Design the lid of a toy robot's power box; 100,000 a year. Origin: the output axis at mid-width, in the joint plane. x runs to the tail, z up.

- The lower shell's rim spans x -84 to 12, y ±35.8. Its four corners, inward to x -76.3 and 4.3 and to y ±28.9, rise 3.8 mm.
- Motors: axes at y ±25.5, x -61 to -36, 20.1 mm high, 15.1 wide, with noses 6.15 mm across that reach x -34.4. In a fall each pushes forward with 83 N; its end face is free above z 5, between tags 5.5 mm apart.
- Output hubs, 6.9 mm across, turn in the side walls. Their inner stubs, 3.2 mm across, end at y ±15.45 and need bearings too.
- Gear pins at x -12 and -24 enter through 2.8 mm notches in the lower side walls. Keep them in.
- Kit pins enter the roof from z 12, at x -80, -64, -48, -32, y ±8, and lift with up to 17 N on one pair. A separate cover closes these sockets inside; its tight cap, 7.2 mm in bore, is pressed on at (-64, -8).
- Tapping screws, 2.2 mm, from below at (-73, ±22.5) and (7.6, ±19.7).
- The cell bay rises to z 1.5.

The lid does much more than cover, so it is a moulded ABS tub, 11.9 mm high with 1.5 mm walls, and everything inside stands along the pull. A two-plate tool is enough.

Half-round seats in the side walls close over the output hubs, and ribs cradle the motors with 0.1 mm a side. Behind each motor two low ribs stand end on, between the tags. They meet it on about 6 mm², so 83 N gives 14 MPa. A single cross rib would bend instead.

Four ribs stop the gear pins from backing out, and tongues on the side walls fill the notches they came through.

Eight bosses hang from the roof for the kit pins and end 7.1 mm from the mating plane, where a pin's ridge snaps in. The corners are notched for the lower shell's blocks. The notch sides lean 3 degrees, which guides the lid on and lets the mould halves shut cleanly.

The model, in CadQuery:

```python
"""Upper shell."""

import math
import cadquery as cq

PITCH = 8
BEAM_W, BEAM_T = 7.4, 7.8
HOLE_D, HOLE_TAPER, SEAT_D, SEAT_DEPTH = 4.9, 0.03, 6.2, 0.8
FACE_GAP = (PITCH - BEAM_T) / 2
SOCKET_L = PITCH - FACE_GAP - SEAT_DEPTH  # a pin's ridge snaps in behind this depth
LEAD_IN, DRAFT, FINE_DRAFT = 0.3, 1, 0.6
SHUT_OFF, ROOT_R = 3, 0.5  # the lean of an edge along which the halves of a mould meet; the radius at the root of a rib or post
BOX_FRONT, BOX_REAR, BOX_W, BOX_H, WALL, BOX_CORNER, INNER_CORNER = -84, 12, 71.6, 11.9, 1.5, 2, 1.2
FLOOR = BOX_H - WALL
SIDE_SOCKETS, CORNER_TOP, CORNER_PLAY = (-10 * PITCH, PITCH), 3.8, 0.2
TOP_SOCKETS = [(x * PITCH, y * PITCH) for x in (-10, -8, -6, -4) for y in (-1, 1)]  # all over the cell bay
MODULE = 0.5
PINION_Z = 10
WHEEL_Z = 38
CENTRES = MODULE * (PINION_Z + WHEEL_Z) / 2 + 0.03  # a little wide, as moulded gears are set
GEAR_IN, GEAR_OUT, END_PLAY, POST_T, OUTER_POST_T, POST_W, MOUTH = 17.3, 27.2, 0.2, 3, 2, 4.6, 0.4
GEAR_PIN_D = 2
GEAR_PIN_L = 14
NOTCH_W = 2.8
JOURNAL_R = 3.45
STUB_R = 1.6
JOURNAL_PLAY = 0.1
SCAR_ROOM_D = 1.8
MOTOR_X, MOTOR_Y, MOTOR_L, MOTOR_D, MOTOR_FLATS = -36, 25.5, 25, 20.1, 15.1  # FA-130 frame
NOSE_D = 6.15
NOSE_L = 1.6
MOTOR_PLAY, NOSE_PLAY, MOTOR_END_PLAY, MOTOR_STOP_Y, MOTOR_STOP_L, MOTOR_STOP_H = 0.1, 0.05, 0.15, 1.5, 5, 3
RIB_T = 1.2
BAY_X, BAY_L, BAY_W, BAY_ROOF, BAY_WALL = -53.8, 50, 32.2, 0.3, 1.2
PILOT_D = 1.7
BOSS_D = 4.6
CASE_SCREWS = [(x, s * y) for x, y in ((-73, 22.5), (7.6, 19.7)) for s in (-1, 1)]


def drafted(outline, z0, z1, angle=FINE_DRAFT):
    """The outline at z0, narrowing toward z1."""
    return cq.Workplane("XY", origin=(0, 0, z0)).placeSketch(outline).extrude(z1 - z0, taper=angle)


def oblong(x0, x1, y0, y1, radius=0):
    sketch = cq.Sketch().push([((x0 + x1) / 2, (y0 + y1) / 2)]).rect(abs(x1 - x0), abs(y1 - y0)).reset()
    if radius:
        sketch = sketch.vertices().fillet(radius).reset()
    return sketch


def disc(d, x=0, y=0):
    return cq.Sketch().push([(x, y)]).circle(d / 2).reset()


def pin_socket(taper=0):
    """Kit pin hole from a grid face at z = 0 along -Z, for a boss that ends where the ridge snaps in."""
    land, mouth = FACE_GAP + SEAT_DEPTH, (HOLE_D + taper) / 2
    waist = [((HOLE_D - taper) / 2, -PITCH / 2)] if taper else []
    points = [(0, 0.2), (SEAT_D / 2, 0.2), (SEAT_D / 2 - taper, -land), (mouth, -land), *waist, (mouth, -PITCH), (0, -PITCH)]
    return cq.Workplane("XZ").polyline(points).close().revolve(360, (0, 0, 0), (0, 1, 0))


BAY_FRONT, BAY_REAR = BAY_X - BAY_L / 2, BAY_X + BAY_L / 2
MIDDLE_X, CROWN_X = -CENTRES, -2 * CENTRES
POST_IN, POST_OUT = GEAR_IN - END_PLAY, GEAR_OUT + END_PLAY
GEAR_PIN_Y = (GEAR_IN + GEAR_OUT) / 2
CORNER_Y = 4.5 * PITCH - SOCKET_L
PIN_PLACES = [(x, side) for x in (MIDDLE_X, CROWN_X) for side in (-1, 1)]


def box_outline(inset=0):
    return oblong(BOX_FRONT + inset, BOX_REAR - inset, inset - BOX_W / 2, BOX_W / 2 - inset, max(BOX_CORNER - inset, INNER_CORNER))


def corners(grow=0):
    """The four corners that carry the side sockets."""
    return [oblong(x + way * (BEAM_W / 2 + grow), x - way * PITCH, side * (CORNER_Y - grow), side * 5 * PITCH) for x, way in zip(SIDE_SOCKETS, (1, -1)) for side in (-1, 1)]


def corner_notches():
    """Where the upper shell sits over those corners; their leaning sides lead it on."""
    return [drafted(corner, 0, CORNER_TOP + 0.1, SHUT_OFF) for corner in corners(CORNER_PLAY)]


def motor_room(side):
    """The room for a motor's can, open toward the middle of the box."""
    flat, length = MOTOR_FLATS / 2 + MOTOR_PLAY, 2 - MOTOR_L
    plane = cq.Workplane("YZ", origin=(MOTOR_X - 1, side * MOTOR_Y, 0))
    can = plane.circle(MOTOR_D / 2 + MOTOR_PLAY).extrude(length)
    can = can.intersect(plane.rect(2 * flat, 2 * MOTOR_D).extrude(length))
    mouth = [(-flat, 2 * MOUTH), (flat, 2 * MOUTH), (flat + MOUTH, -0.05), (-flat - MOUTH, -0.05)]
    can = can.union(plane.polyline(mouth).close().extrude(length))
    low, high = -1, FLOOR - 3.5
    opening = plane.pushPoints([(-side * MOTOR_D / 2, (low + high) / 2)]).rect(MOTOR_D, high - low).extrude(length)
    return can.union(opening)


def seat(plane, origin, radius, length):
    """A half-round seat about the normal of the plane at origin, which lies in the parting. Its mouth is chamfered."""
    foot = math.sqrt(radius ** 2 - MOUTH ** 2) - 0.05
    mouth = [(-foot, MOUTH), (foot, MOUTH), (radius + MOUTH, -0.05), (-radius - MOUTH, -0.05)]
    return (
        cq.Workplane(plane, origin=origin)
        .circle(radius)
        .extrude(length / 2, both=True)
        .polyline(mouth)
        .close()
        .extrude(length / 2, both=True)
    )


def post(x0, x1, y0, y1, end=0, lead_in=0):
    """A post or rib that hangs from the floor down to end, with these sizes at the parting."""
    grow = math.tan(math.radians(FINE_DRAFT)) * FLOOR
    part = drafted(oblong(min(x0, x1) - grow, max(x0, x1) + grow, min(y0, y1) - grow, max(y0, y1) + grow), FLOOR, end)
    if lead_in:
        part = part.faces("<Z").edges().chamfer(lead_in)
    return part


def rooted(feature):
    """A post or boss that stands on the floor, with a radius round its root."""
    slab = cq.Workplane("XY", origin=(0, 0, FLOOR)).box(4 * BOX_W, 4 * BOX_W, WALL, centered=(True, True, False))
    reach = 1.5 * BOX_W
    root = cq.selectors.BoxSelector((-reach, -reach, FLOOR - 0.01), (reach, reach, FLOOR + 0.01))
    return slab.union(feature).edges(root).fillet(ROOT_R).cut(slab)


def wall_joint(x, side):
    """Selects the edges where a rib centred on x runs into the side wall."""
    return cq.selectors.BoxSelector((x - RIB_T, side * (BOX_W / 2 - 3), -0.1), (x + RIB_T, side * (BOX_W / 2 - 0.5), FLOOR))


def wall_notch(x, side, play=0):
    """Where a gear pin passes the side wall of the lower shell."""
    return drafted(oblong(x - NOTCH_W / 2 + play, x + NOTCH_W / 2 - play, side * (BOX_W / 2 - WALL - 1), side * (BOX_W / 2 + 1)), 0, play - NOTCH_W / 2, DRAFT)


def half_case():
    """The tub, the bearings of the output gears and the cradles of the motors."""
    part = drafted(box_outline(), 0, BOX_H, DRAFT).faces(">Z").edges().chamfer(0.6)
    part = part.cut(drafted(box_outline(WALL), 0, FLOOR, DRAFT).faces(">Z").edges().fillet(WALL / 2))
    for side in (-1, 1):
        front, back = MOTOR_X + MOTOR_END_PLAY, MOTOR_X - 0.7 * MOTOR_L
        for x in (front, back):
            part = part.union(post(x, x + RIB_T, side * (BAY_W / 2 + 0.6), side * (BOX_W / 2 - 0.9)))
        part = part.edges(wall_joint(front + RIB_T / 2, side) + wall_joint(back + RIB_T / 2, side)).fillet(ROOT_R)
        part = part.union(rooted(post(-POST_W / 2 - 1, POST_W / 2 + 1, side * POST_IN, side * (POST_IN - POST_T))))
        part = part.cut(motor_room(side))
        part = part.cut(seat("YZ", (MOTOR_X, side * MOTOR_Y, 0), NOSE_D / 2 + NOSE_PLAY, 2 * NOSE_L))
        part = part.cut(seat("XZ", (0, side * (GEAR_PIN_Y - GEAR_PIN_L / 2 + PITCH / 2), 0), STUB_R + JOURNAL_PLAY, PITCH))
        # the bearing's end is open in the middle, for the gate's scar on the stub
        part = part.cut(cq.Workplane("XZ", origin=(0, side * (POST_IN - POST_T), 0)).circle(SCAR_ROOM_D / 2).extrude(POST_T / 2, both=True))
        part = part.cut(seat("XZ", (0, side * BOX_W / 2, 0), JOURNAL_R + JOURNAL_PLAY, 4 * WALL))
    return part


def bay_outline(grow=0, radius=0):
    return oblong(BAY_FRONT - grow, BAY_REAR + grow, -BAY_W / 2 - grow, BAY_W / 2 + grow, radius)


def screw_post(diameter, x, y):
    """A case screw's post; those at the rear are tied into the wall."""
    part = drafted(disc(diameter, x, y), FLOOR, 0, DRAFT)
    if x > 0:
        part = part.union(drafted(oblong(x, BOX_REAR - 2 * WALL / 3, y - 0.4 * diameter, y + 0.4 * diameter), FLOOR, 0, DRAFT))
    return part


part = half_case()

lower_wall = drafted(box_outline(), 0, -BOX_H, DRAFT).cut(drafted(box_outline(WALL - 0.1), 0, -BOX_H, DRAFT))
for x, side in PIN_PLACES:  # a rib keeps each gear pin in, and a tongue closes the notch by which it came
    rib = post(x - RIB_T / 2, x + RIB_T / 2, side * (POST_OUT + OUTER_POST_T + END_PLAY), side * (BOX_W / 2 - 0.9), -GEAR_PIN_D / 2, LEAD_IN)
    part = part.union(rib).edges(wall_joint(x, side)).fillet(ROOT_R)
    part = part.union(wall_notch(x, side, 0.1).intersect(lower_wall))

for side in (-1, 1):  # two low ribs stand end on behind each motor's end bell, between its tags, and take the motor's blow in a fall
    back = MOTOR_X - MOTOR_L - MOTOR_END_PLAY - END_PLAY
    for y in (side * MOTOR_Y - MOTOR_STOP_Y, side * MOTOR_Y + MOTOR_STOP_Y):
        part = part.union(rooted(post(back, back - MOTOR_STOP_L, y - RIB_T / 2, y + RIB_T / 2, FLOOR - MOTOR_STOP_H, MOUTH)))

for x, y in TOP_SOCKETS:
    boss = drafted(disc(BEAM_W, x, y), FLOOR, 1.5 * PITCH - SOCKET_L, DRAFT)
    part = part.union(rooted(boss) if x - BEAM_W / 2 > BOX_FRONT + WALL else boss)  # the first two stand in the front wall
socket = pin_socket(HOLE_TAPER)
for x, y in TOP_SOCKETS:
    part = part.cut(socket.translate((x, y, 1.5 * PITCH)))

for x, y in CASE_SCREWS:
    part = part.union(rooted(screw_post(BOSS_D + 0.4, x, y)))
    part = part.cut(drafted(disc(PILOT_D + 0.1, x, y), 0, FLOOR))

for notch in corner_notches():
    part = part.cut(notch)

# the ribs clear the cell bay
part = part.cut(cq.Workplane("XY").placeSketch(bay_outline(BAY_WALL + 0.3)).extrude(BAY_ROOF + BAY_WALL + 0.3))

result = part
```
